The lower half of a 152 g folding quadcopter's body carries four arms and a slide-in battery, and 200,000 are needed a year for dry use at 5 to 40 °C. Measured from the centre line, with y rearward and z up from the ground, the arms turn 117° about vertical axes at x ±24.2, y −31 and x ±25.7, y 33; their roots have 5.3 mm bores and fill z 33.5 to 43.2 in front and 11.0 to 19.0 behind, a leaf spring 21.6 × 4 × 0.5 mm presses each root with up to 25 N, and a landing puts 4.5 N on a foot 80 mm from its hinge. The battery, 27.6 mm wide from z 11.1 to 28.4, enters at the tail, hooks down by an 8 mm wide, 1.3 mm deep barb at y 43.2, has 1.8 mm deep grooves below at x ±7.6 to ±12.6, and must not go in upside down. Screws of 1.4 × 5 mm join the part to the top shell on the four hinge axes and at x ±21, y −60, to the camera cradle at x ±14, y −38, to the belly cover at x ±10, y −24 and 16, and to the board tray at x ±15.7, y −15 and 0. The battery's 10 × 5 mm plug sits in the front wall at z 19.7, and each arm's wires cross over its spring.

Posts, spring seats, the rear arms' stops and battery guides all have to keep their places relative to each other, so they belong in one piece. Injection-moulded ABS gives them without further work, with 1.2 mm walls and drafted sides.

The hinge posts are 5.2 mm across, leaving 0.1 mm in the bores. The front pair stands on a 1.3 mm deck at z 33.4, the rear pair on the floor at z 10.9. Each is hollow, so a screw from below can pass through it into the top shell and tie the post at both ends.

Seats beside each post hold the leaf's ends. A buttress backs the wall where an open rear arm stops. Left solid, the buttress and the spring seat in the corner behind each rear post would be nearly 4 mm thick, three times the walls, so they would sink, pull the stop and the seat out of place and hold up every shot. Both are therefore cored out from below, which leaves walls of about 1.2 mm, and up to about 2.5 mm where they meet. The pocket behind the stop is only 3 mm wide, so the stop's wall is still held at both ends.

A 9.2 mm wide window in the floor catches the battery's barb. Two rails, 1.4 mm high at x 10 to 11.2 on each side, run in the battery's grooves; an upside-down pack meets their ends at the mouth.

CAD program (CadQuery, mm):

```python
"""Lower shell."""

import math
import cadquery as cq

WALL, SHELL_WALL = 1.1, 1.2
DRAFT = 1.0
RIB_DRAFT = 0.6
GAP = 0.1
SCREW_LENGTH = 5
PILOT_D, CLEAR_D, BOSS_D = 1.1, 1.6, 3.2
WELL_D, WELL_BORE, WELL_DEPTH = 5.0, 3.0, 1.3
PILOT_DEPTH = SCREW_LENGTH - WALL + 0.7
SPLAY = 30
FRONT_HINGE, REAR_HINGE = (24.2, -31), (25.7, 33)
FRONT_Z, REAR_Z = 33.5, 7.5  # the arms' undersides
FOLD = 117
TOP_ROWS = [
    (-77, 23.6, 27.2, 43.5, 23.3, 48.3, 11.5, 44.3, 44.3),
    (-69, 26.0, 28.1, 45.2, 24.8, 50.4, 10.5, 46.0, 46.3),
    (-62, 27.2, 28.6, 46.4, 25.6, 51.4, 12.5, 48.2, 48.4),
    (-54, 28.0, 28.8, 47.2, 26.0, 51.7, 15.0, 49.9, 50.1),
    (-42, 28.4, 28.8, 47.6, 25.6, 51.5, 16.0, 51.1, 51.3),
    (-26, 28.6, 28.7, 47.4, 25.0, 50.6, 14.0, 50.9, 51.4),
    (-18, 24.4, 24.2, 47.2, 21.0, 50.2, 11.5, 50.7, 51.2),
    (-10, 19.4, 19.0, 47.0, 16.5, 49.9, 9.0, 50.4, 50.7),
    (2, 19.0, 18.1, 46.0, 15.6, 49.0, 8.0, 49.6, 49.9),
    (20, 18.4, 16.9, 44.3, 14.4, 46.9, 7.0, 47.6, 47.9),
    (48, 17.2, 15.6, 40.6, 13.0, 42.6, 6.0, 43.3, 43.6),
]
SEAM_Z, REAR_SEAM_Z, SEAM_STEP_Y = 33.4, 20, 15.7
NOSE_Y = -75
BROW_Z = 41.8
BAY_HALF = 11.9
NOSE_RISE, NOSE_VEE, NOSE_CORNER = 0.13, 0.21, (25, 35.7)  # the pods' undersides rise forward and inward
TAIL_Y = 45.5
POD = [(15, 12.4), (31, 27.3, 2), (31.3, 36.6, 2), (15, 46.2)]
PILLAR_X = 20.1
PILLAR_Y = 20
PILLAR_TOP = 26.6
NOSE_SCREW, NOSE_JOINT_Z = (21, -60), 37.4
FLOOR_Z, FLOOR_T = 9.6, 1.3
FLOOR_TOP, DECK_Z = FLOOR_Z + FLOOR_T, SEAM_Z - FLOOR_T
TUB_FRONT = -29
TUB = [(19.5, TUB_FRONT), (19.4, -10), (18.55, SEAM_STEP_Y), (17.9, TAIL_Y + 0.4)]
FACET, FACET_DEPTH = [(-3.6, 30), (3.6, 7), (-34, 7)], (0.4, 3.2)
POST_D = 5.2
SPIGOT_H = 2.9
BUTTRESS = [(3, -0.5), (9.5, 3.2), (9.5, 5.8, 0.8), (-0.5, 10.8), (-0.5, 5)]  # the stop behind an open rear arm, in the arm's frame
BUTTRESS_CORE = [(4.4, 5.3, 0.3), (7.4, 5.3, 0.3), (2.3, 7.85, 0.3), (3.4, 6, 0.3)]  # the pocket under it, in the same frame
SEAT_CORE = [(15.4, 42, 0.3), (16.5, 42.8, 0.3), (16.6, 43.7, 0.3), (15.4, 44.2, 0.3)]  # the pocket under the spring seat in the pod's corner
DECK_FRONT, DECK_WINDOW = -67.6, (10.3, -43)
TRAY_SCREWS = [(15.7, -15), (15.7, 0)]
CRADLE_SCREW, CRADLE_JOINT_Z = (14, -38), 31.8
BELLY_SCREWS, AIR_WAY = [(10, -24), (10, 16)], (-7.5, 7.5, -22, 26)
CHIN_FRONT = -45.8
BELLY_Z = 4.4
TRAY_Z = 28.6
GUIDE_X = 14.1
WIRE_WAY = (23.5, 30.5)
ARM_W = 8.2
ARM_H = 11.5
RING_D = 11
FRONT_ROOT_H = 9.7
REAR_ROOT_Z = 3.5
HUB_D = 9.8
LEAF_T = 0.5
LEAF_L = 21.6
LEAF_SPAN = 20
LEAF_BEND_R, LEAF_FLANK, LEAF_FLANK_L = 2.4, 30, 0.7
LEAF_PRELOAD, LEAF_REST = 0.3, 0.1  # at either stop the leaf's nose still stands LEAF_REST high on a lobe of the arm's hub, and keeps the arm pressed there
FRONT_DETENT, REAR_DETENT, SEAT_H = 180, 190, 4.6  # bearing of each leaf from its hinge
PACK_HALF = 13.8
PACK_Y = (-26.4, 55.7)
LATCH_CATCH_Y = 43.2
BARB_W = 8
KEY_RAIL, KEY_H = (10, 11.2, 30, 44.2), 1.4  # stops a pack that is upside down at the mouth
PLUG_Z = 19.7
PLUG_W = 10
PLUG_H = 5
FLAT = cq.Plane.named("XY")
ALONG_X = cq.Plane.named("YZ")  # points are (y, z), height is x
ALONG_Y = cq.Plane.named("XZ")  # points are (x, z), height is -y


def polar(r, angle, about=(0, 0)):
    return about[0] + r * math.cos(math.radians(angle)), about[1] + r * math.sin(math.radians(angle))


def lean(height, angle=DRAFT):
    return abs(height) * math.tan(math.radians(angle))


def whole(half):
    """A half outline and its mirror image across x = 0."""
    return [*half, *((-p[0], *p[1:]) for p in reversed(half) if p[0])]


def both(points):
    return [(s * x, y) for x, y in points for s in (1, -1)]


def together(*parts):
    """The solids of several parts on one stack."""
    return cq.Workplane().newObject([s for part in parts for s in part.solids().vals()])


def pair(*parts):
    """The parts and their mirror images across x = 0."""
    half = together(*parts).vals()
    return cq.Workplane().newObject([*half, *(s.mirror("YZ") for s in half)])


def turned(part, angle, to):
    """The part turned about the z axis, then moved."""
    return part.rotate((0, 0, 0), (0, 0, 1), angle).translate(to)


def rect(x0, x1, y0, y1, r=0):
    return [(x0, y0, r), (x1, y0, r), (x1, y1, r), (x0, y1, r)]


def corners(points):
    """Each corner of an outline, with the directions in and out, and its radius."""
    at = [cq.Vector(p[0], p[1]) for p in points]
    return [(b, (b - a).normalized(), (c - b).normalized(), p[2] if len(p) > 2 else 0) for a, b, c, p in zip(at[-1:] + at, at, at[1:] + at[:1], points)]


def inset(points, d):
    """The outline moved inward by d."""
    way = math.copysign(1, sum(a[0] * b[1] - a[1] * b[0] for a, b in zip(points, [*points[1:], points[0]])))
    out = []
    for at, u, v, r in corners(points):
        moved = at + cq.Vector(-u.y - v.y, u.x + v.x) * (way * d / (1 + u.dot(v)))
        out.append((moved.x, moved.y, r and max(r - d * way * math.copysign(1, u.cross(v).z), 0.2)))
    return out


def outline(points, z=0, plane=FLAT):
    """A closed wire through points (x, y) or (x, y, corner radius), at height z over the plane."""
    ends, edges, up = [], [], cq.Vector(0, 0, z)
    for at, u, v, r in corners(points):
        half = u.getAngle(v) / 2
        back = r * math.tan(half)
        middle = at + (v - u).normalized() * (r / math.cos(half) - r)
        a, m, b = (plane.toWorldCoords(p + up) for p in (at - u * back, middle, at + v * back))
        ends.append((a, m if r else None, b))
    for (a, middle, b), following in zip(ends, ends[1:] + ends[:1]):
        if middle is not None:
            edges.append(cq.Edge.makeThreePointArc(a, middle, b))
        edges.append(cq.Edge.makeLine(b, following[0]))
    return cq.Wire.assembleEdges(edges)


def prism(points, z0, z1, draft=0, plane=FLAT):
    """The outline at z0, drawn to z1 and narrowing by the draft on the way."""
    base = outline(points, z0, plane)
    if not draft:
        return cq.Workplane(obj=cq.Solid.extrudeLinear(base, [], plane.zDir * (z1 - z0)))
    end = outline(inset(points, lean(z1 - z0, draft)), z1, plane)
    return cq.Workplane(obj=cq.Solid.makeLoft([base, end], True))


def block(x0, x1, y0, y1, z0, z1):
    return cq.Workplane("XY", origin=(x0, y0, z0)).box(x1 - x0, y1 - y0, z1 - z0, centered=False)


def pin(d, at, z0, z1, draft=0):
    """A round of diameter d at z0, drawn to z1 and narrowing by the draft on the way."""
    height, base, way = abs(z1 - z0), cq.Vector(at[0], at[1], z0), cq.Vector(0, 0, math.copysign(1, z1 - z0))
    if draft:
        return cq.Workplane(obj=cq.Solid.makeCone(d / 2, d / 2 - lean(height, draft), height, base, way))
    return cq.Workplane(obj=cq.Solid.makeCylinder(d / 2, height, base, way))


def boss(at, tip, root, d=BOSS_D):
    return pin(d, at, tip, root, -RIB_DRAFT)


def column(at, tip, root):
    """A screw boss that is joined fully to the side wall."""
    return prism(rect(at[0] - BOSS_D / 2, at[0] + 6, at[1] - BOSS_D / 2, at[1] + BOSS_D / 2, 1.4), tip, root, -RIB_DRAFT)


def pilot(at, mouth, way):
    """The cored hole that a screw forms its thread in, with a lead-in."""
    return together(pin(PILOT_D + 0.05, at, mouth, mouth + way * PILOT_DEPTH, RIB_DRAFT), pin(PILOT_D + 0.5, at, mouth, mouth + way * 0.3, 45))


def counterbore(at, seat, way, depth):
    """Room for a screw's head behind its seat, and the clearance hole on the way it points."""
    return together(pin(WELL_BORE, at, seat, seat - way * depth, -RIB_DRAFT), pin(CLEAR_D, at, seat, seat + way * (WALL + 0.01)))


def eased(rows, at):
    """The row at this place, on curves through the given rows that never overshoot them."""
    rates = [[(v - u) / (b[0] - a[0]) for u, v in zip(a, b)] for a, b in zip(rows, rows[1:])]
    slopes = [rates[0], *([2 * p * q / (p + q) if p * q > 0 else 0 for p, q in zip(a, b)] for a, b in zip(rates, rates[1:])), rates[-1]]
    k = max(i for i in range(len(rows) - 1) if i == 0 or rows[i][0] <= at)
    h = rows[k + 1][0] - rows[k][0]
    t = (at - rows[k][0]) / h
    return [(1 + 2 * t) * (1 - t) ** 2 * a + t * (1 - t) ** 2 * h * p + t * t * (3 - 2 * t) * b + t * t * (t - 1) * h * q for a, b, p, q in zip(rows[k], rows[k + 1], slopes[k], slopes[k + 1])]


def arm_angle(front, folded=False):
    """The way a left arm points."""
    return (folded * FOLD - SPLAY) * (1 if front else -1)


def hinge(front):
    return FRONT_HINGE if front else REAR_HINGE


def hinge_top(front):
    """The top of a hinge post, just clear of the arm's root."""
    return (FRONT_Z + FRONT_ROOT_H if front else REAR_Z + ARM_H) + GAP


def underside_z(x, y):
    return NOSE_CORNER[1] + NOSE_VEE * (NOSE_CORNER[0] - abs(x)) - NOSE_RISE * (y - NOSE_Y)


def under_nose(lift=0):
    """All that lies below the pods' undersides and the front hinge deck."""
    vee = [outline([(x, underside_z(x, y) + lift) for x in (-40, 0, 40)] + [(40, 0), (-40, 0)], -y, ALONG_Y) for y in (-90, TUB_FRONT + 22)]
    return (
        cq.Workplane(obj=cq.Solid.makeLoft(vee, True))
        .union(block(-40, 40, -90, TUB_FRONT + 22, 0, DECK_Z + lift))
        .cut(block(-41, 41, TUB_FRONT, 0, DECK_Z + lift, 60))
    )


def hull_side(y):
    """The top shell's side at this y: x where it meets the lower shell."""
    _, side, x, z = eased(TOP_ROWS, y)[:4]
    rim = max(underside_z(side, y), DECK_Z)
    return side + (x - side) * (rim - SEAM_Z) / (z - SEAM_Z)


def facet(wall):
    """The three-cornered hollow in each flank, below the front arm."""
    (top, bottom), side = (FACET[0][1], FACET[1][1]), TUB[1][0]
    slant = [(side - FACET_DEPTH[0] - wall, top), (side - FACET_DEPTH[1] - wall, bottom), (side - FACET_DEPTH[1] - wall, 0), (30, 0), (30, 40), (side - wall + 0.6, 40)]
    return prism(inset(FACET, -wall), 10, 30, 0, ALONG_X).intersect(prism(slant, -20, 50, 0, ALONG_Y))


def tub_skin(wall=0):
    """The lower body as one solid; with a wall, the room inside it."""
    floor, over = FLOOR_Z + FLOOR_T * wall / SHELL_WALL, 3 * wall
    return (
        prism(inset(whole(TUB), wall - lean(over)), SEAM_Z + over, floor, DRAFT)
        .union(pair(prism(inset(POD, wall - lean(PILLAR_TOP - REAR_SEAM_Z + over)), PILLAR_TOP + over, floor, DRAFT)))
        .cut(pair(facet(wall)))
        .cut(block(-40, 40, TAIL_Y - wall + 0.2, 60, 0, 40))
    )


def sweep_plan(front, grow):
    """The wedge that a left arm sweeps; its two sides are the arm's stops."""
    half, at = ARM_W / 2 + 0.05 + grow, hinge(front)
    low, high = sorted(arm_angle(front, folded) for folded in (False, True))
    middle = (low + high) / 2
    return [polar(-half / math.sin(math.radians(high - middle)), middle, at), polar(half, low - 90, polar(28, low, at)), polar(40, middle, at), polar(half, high + 90, polar(28, high, at))]


def rear_pocket():
    return (
        prism(sweep_plan(False, -lean(1, RIB_DRAFT) - lean(REAR_ROOT_Z)), FLOOR_TOP, PILLAR_TOP + 2, -RIB_DRAFT)
        .union(prism(rect(PILLAR_X, 26, 10, PILLAR_Y + 1.6), FLOOR_TOP, PILLAR_TOP + 2, -RIB_DRAFT))
        .union(pin(RING_D + 0.3, REAR_HINGE, FLOOR_TOP, PILLAR_TOP + 2, -RIB_DRAFT))
    )


def battery_mouth():
    """The lower part of the opening in the tail."""
    half = PACK_HALF + 0.3
    return prism(rect(-half, half, TAIL_Y - 3, TAIL_Y + 3), FLOOR_TOP, REAR_SEAM_Z + 1, -RIB_DRAFT)


def bay(grow=0):
    """The tunnel over the camera head."""
    return prism(rect(-BAY_HALF - grow, BAY_HALF + grow, NOSE_Y - 5, CHIN_FRONT + grow), DECK_Z, BROW_Z + grow, RIB_DRAFT)


def shell_joints():
    """Where the six shell screws pass from the lower shell into the top shell."""
    return [(at, z) for half, z in ((NOSE_SCREW, NOSE_JOINT_Z), *((hinge(f), hinge_top(f) - SPIGOT_H) for f in (True, False))) for at in both([half])]


def detent_angle(front):
    return FRONT_DETENT if front else REAR_DETENT


def hinge_floor(front):
    return SEAM_Z if front else FLOOR_TOP


def leaf_face():
    """From the hinge's axis to the straight ends of its leaf."""
    nose_r = LEAF_BEND_R + LEAF_T
    centre = (HUB_D / 2 + LEAF_REST - LEAF_PRELOAD + nose_r, 0)
    flank = polar(LEAF_FLANK_L, 90 - LEAF_FLANK, polar(nose_r, 180 - LEAF_FLANK, centre))
    heel = polar(LEAF_BEND_R, 180 - LEAF_FLANK, flank)
    return heel[0] + LEAF_BEND_R


def leaf_seat(front):
    """The two seats of a left leaf with their end stops, and the wall behind it that carries the wires over its edge."""
    face, span, end, way = leaf_face(), LEAF_SPAN / 2, LEAF_L / 2 + GAP, 1 if front else -1
    floor, top, back = hinge_floor(front), hinge_floor(front) + SEAT_H, face + LEAF_T
    wall, corner = back + 1, 0 if front else 2.5  # the rear one fills the corner of its pod
    along = lambda a, b: sorted((way * a, way * b))
    seat = (
        prism(rect(face - 1.3, wall + FLOOR_T + corner, *along(span, end + FLOOR_T + corner)), top, floor - 0.5, -RIB_DRAFT)
        .union(prism(rect(face - 0.1, wall + FLOOR_T, *along(-span, -end - FLOOR_T)), top, FLOOR_TOP - 0.5, -RIB_DRAFT))
        .union(prism(rect(wall, wall + FLOOR_T, *along(span + 0.5, -3 if front else -span - 0.5)), top, floor - 0.5, -RIB_DRAFT))
        .cut(prism(rect(face - 0.25, back, -end, end), floor, top + 1))
    )
    placed = turned(seat, detent_angle(front), hinge(front))
    if front:
        return placed.cut(together(under_nose(0.5).cut(tub_skin(0.5)), facet(0.5)))
    return placed.intersect(tub_skin(0.5)).cut(block(0, GUIDE_X + 0.2, 0, 50, 0, 30))


def over_buttress(drop=0):
    """All above the buttress, which slopes down from the rim of the left pod's rear wall."""
    (x0, y0), (x1, y1) = POD[2][:2], POD[3]
    slope = prism([(-0.1, REAR_SEAM_Z + 0.3), (6.5, REAR_SEAM_Z - 6.5), (6.5, 30), (-0.1, 30)], -16, 0, 0, ALONG_Y)
    return turned(slope, math.degrees(math.atan2(x0 - x1, y1 - y0)), (x0, y0, -drop))


def rear_cores():
    """The pockets from below that bring the left buttress and the corner spring seat down to wall thickness."""
    buttress = turned(prism(BUTTRESS_CORE, FLOOR_Z - GAP, REAR_SEAM_Z, RIB_DRAFT), arm_angle(False), REAR_HINGE)
    seat = prism(SEAT_CORE, FLOOR_Z - GAP, hinge_floor(False) + SEAT_H - SHELL_WALL, RIB_DRAFT)
    return together(buttress.cut(over_buttress(1.45 * SHELL_WALL)), seat)  # one wall, measured upright through the slope


def plug_notch():
    half = PLUG_W / 2 + GAP
    return prism(rect(-half, half, TUB_FRONT - 1, TUB_FRONT + 2.4), PLUG_Z - PLUG_H / 2, SEAM_Z + 4, -RIB_DRAFT)


def make_lower_shell():
    room = (
        tub_skin(SHELL_WALL)
        .cut(pair(*(column(at, TRAY_Z, FLOOR_Z) for at in TRAY_SCREWS)))
        # the battery's guides and stops
        .cut(pair(
            prism(rect(GUIDE_X + 0.15, GUIDE_X + 1.35, 17, TAIL_Y - 2), TRAY_Z, FLOOR_Z, -RIB_DRAFT),
            prism(rect(8.4, 9.6, TUB_FRONT, PACK_Y[0] - 0.2), PLUG_Z + 4, FLOOR_Z, -RIB_DRAFT),
        ))
        .union(pair(prism(rect(GUIDE_X - 1, GUIDE_X + 2, *WIRE_WAY), REAR_SEAM_Z + 1, TRAY_Z + 1, -DRAFT)))
    )

    edge = [(hull_side(y) - SHELL_WALL - 0.2, y) for y in (DECK_FRONT, -64, -60, -55, -50, -44, -37)]
    deck = (
        prism(whole(edge + [(28.6, -33), (28.6, -27.5, 3), (20.6, -22), (20.6, -13), (19, -9), (18.8, -9), (18.8, TUB_FRONT + 0.5)]), DECK_Z, 50)
        .intersect(under_nose(FLOOR_T).union(bay(SHELL_WALL)))
        .cut(together(under_nose(), bay(), prism(rect(-DECK_WINDOW[0], DECK_WINDOW[0], DECK_WINDOW[1], 0, 1.5), 20, 50)))
    )

    buttress = turned(prism(BUTTRESS, REAR_SEAM_Z, FLOOR_Z, DRAFT), arm_angle(False), REAR_HINGE).cut(over_buttress())
    shell = (
        tub_skin()
        .cut(together(block(-40, 40, SEAM_STEP_Y - GAP, 60, PILLAR_TOP, 40), block(-40, 40, PILLAR_Y - GAP, 60, REAR_SEAM_Z, 40)))
        .union(prism(rect(-GUIDE_X - 1.7, GUIDE_X + 1.7, 16, TAIL_Y - 1.7), FLOOR_TOP, TRAY_Z))
        .union(pair(buttress))
        .cut(room)
        .union(deck)
        .cut(together(pair(rear_pocket()), battery_mouth(), plug_notch()))
    )

    # the stops for the folded rear arms
    stop = prism(rect(12.2, 14.2, -ARM_W / 2 - 2.6, -ARM_W / 2), FLOOR_TOP, FLOOR_TOP + SEAT_H, DRAFT)
    shell = shell.union(pair(turned(stop, arm_angle(False, True), REAR_HINGE)))

    # hinge posts, and beside each the seats of its detent spring
    for front in (True, False):
        z, top = hinge_floor(front), hinge_top(front)
        post = pin(POST_D, hinge(front), z, top - 0.3, RIB_DRAFT)
        tip = pin(POST_D - 2 * lean(top - 0.3 - z, RIB_DRAFT), hinge(front), top - 0.3, top, 30)
        shell = (
            shell.union(pair(leaf_seat(front)))
            .union(pair(post, tip))
            .cut(pair(pin(BOSS_D + GAP, hinge(front), top - SPIGOT_H, top, -RIB_DRAFT)))
        )

    joint = BELLY_Z + WELL_DEPTH + WALL
    return (
        shell
        # the buttresses and the rear corner seats are cored, so that they don't sink
        .cut(pair(rear_cores()))
        .union(pair(boss(NOSE_SCREW, NOSE_JOINT_Z, DECK_Z, WELL_D).cut(under_nose(0.5))))
        .cut(together(*(counterbore(at, z - WALL, 1, 8) for at, z in shell_joints())))
        # under the deck: seats for the cradle's screws
        .union(pair(boss(CRADLE_SCREW, CRADLE_JOINT_Z, 40, WELL_D - 0.4).intersect(under_nose(0.5))))
        .cut(together(*(counterbore(at, CRADLE_JOINT_Z + WALL, -1, 5) for at in both([CRADLE_SCREW]))))
        .cut(together(*(pilot(at, TRAY_Z, -1) for at in both(TRAY_SCREWS))))
        # under the floor: the belly cover's bosses, the air way and the latch's window; on it, the rails that key the pack
        .union(together(*(boss(at, joint, FLOOR_Z + 0.3) for at in both(BELLY_SCREWS))))
        .cut(together(*(pilot(at, joint, 1) for at in both(BELLY_SCREWS))))
        .cut(prism(rect(*AIR_WAY, 3), 5, FLOOR_TOP + 1))
        .cut(prism(rect(-BARB_W / 2 - 0.6, BARB_W / 2 + 0.6, LATCH_CATCH_Y - 4, LATCH_CATCH_Y + GAP), 5, FLOOR_TOP + 1))
        .union(pair(prism(rect(*KEY_RAIL), FLOOR_TOP, FLOOR_TOP + KEY_H, DRAFT)))
    )


result = make_lower_shell()
```
